The play in a motocross throttle cable is set where the cable enters the twist-grip housing. I need the screw that does it.

The housing has an M10 × 1 through hole. A thin M10 × 1 nut, 3 mm high, locks the setting against the housing's face. Give at least 8 mm of adjustment, with 4 mm of thread still in the housing at the far end.

The conduit ends in a steel ferrule 6.5 mm in diameter and 16.5 mm long, with a flat end 5.9 mm across. It must sit in the screw, turn freely and press on it with up to 300 N. A 1.2 mm wire continues through the middle. The 6 × 6.5 mm barrel on the wire's end must not pass.

Outside the housing a rubber boot leaves a round room that narrows to 13.2 mm at the screw's outer end. The rider uses a spanner, often on a muddy bike. We make 20,000 a year.

Eleven-millimetre hexagon bar is just large enough to cut an M10 thread from, and its 12.7 mm corners fit the boot. Free-cutting steel suits a part that is nearly all turning and drilling; zinc plating protects it.

The thread is 18 mm long: 3 mm for the nut, 10 mm of adjustment and 5 mm, less a 0.7 mm chamfer, left in the housing. It is cut while the bar is still solid, and drilled afterwards. A 2 mm relief, 8.6 mm in diameter, gives the threading tool its run-out beside the 10 mm hexagon.

The ferrule sits in a pocket 6.7 mm in diameter and 16 mm deep, so its length is not added to the screw's. The pocket's flat floor carries the thrust on a ring from 4 to 5.9 mm: 300 N / 14.8 mm² = 20 MPa. The wall under the relief is 0.95 mm, but the thrust enters beyond it.

The 4 mm bore clears the wire and holds back the barrel. Both mouths are countersunk.

CAD program (OpenSCAD, mm):

```openscad
// Adjuster.

$fn = 96;

THREAD_D = 10;
THREAD_L = 20;
RELIEF_D = 8.6;
RELIEF_L = 2;
HEX_AF = 11;
HEX_L = 10;
HEX_CHAMFER = 30;
ADJUSTER_BORE = 4;
POCKET_D = 6.7;
POCKET_DEPTH = 16;
LEAD_IN = 0.4;  // at both mouths

eps = 0.01;

// A hexagon with its corners chamfered at both ends.
module hexagon(af, height) {
    r = af / 2;
    rise = tan(HEX_CHAMFER);
    corner_r = r / cos(30);
    intersection() {
        cylinder(r = corner_r, h = height, $fn = 6);
        rotate_extrude()
            polygon([
                [0, 0], [r, 0], [r + 1, rise],
                [r + 1, height - rise], [r, height], [0, height]
            ]);
    }
}

// Relief and thread, with the thread's end chamfered down to the relief.
module shank() {
    top = HEX_L + THREAD_L;
    chamfer = (THREAD_D - RELIEF_D) / 2;
    rotate_extrude()
        polygon([
            [0, HEX_L - eps],
            [RELIEF_D / 2, HEX_L - eps],
            [RELIEF_D / 2, HEX_L + RELIEF_L],
            [THREAD_D / 2, HEX_L + RELIEF_L],
            [THREAD_D / 2, top - chamfer],
            [THREAD_D / 2 - chamfer, top],
            [0, top]
        ]);
}

// Pocket from below and bore from above, each with its lead-in.
module bores() {
    top = HEX_L + THREAD_L;
    rotate_extrude()
        polygon([
            [0, -eps],
            [POCKET_D / 2 + LEAD_IN + eps, -eps],
            [POCKET_D / 2, LEAD_IN],
            [POCKET_D / 2, POCKET_DEPTH],
            [ADJUSTER_BORE / 2, POCKET_DEPTH],
            [ADJUSTER_BORE / 2, top - LEAD_IN],
            [ADJUSTER_BORE / 2 + LEAD_IN + eps, top + eps],
            [0, top + eps]
        ]);
}

module adjuster() {
    difference() {
        union() {
            hexagon(HEX_AF, HEX_L);
            shank();
        }
        bores();
    }
}

adjuster();
```
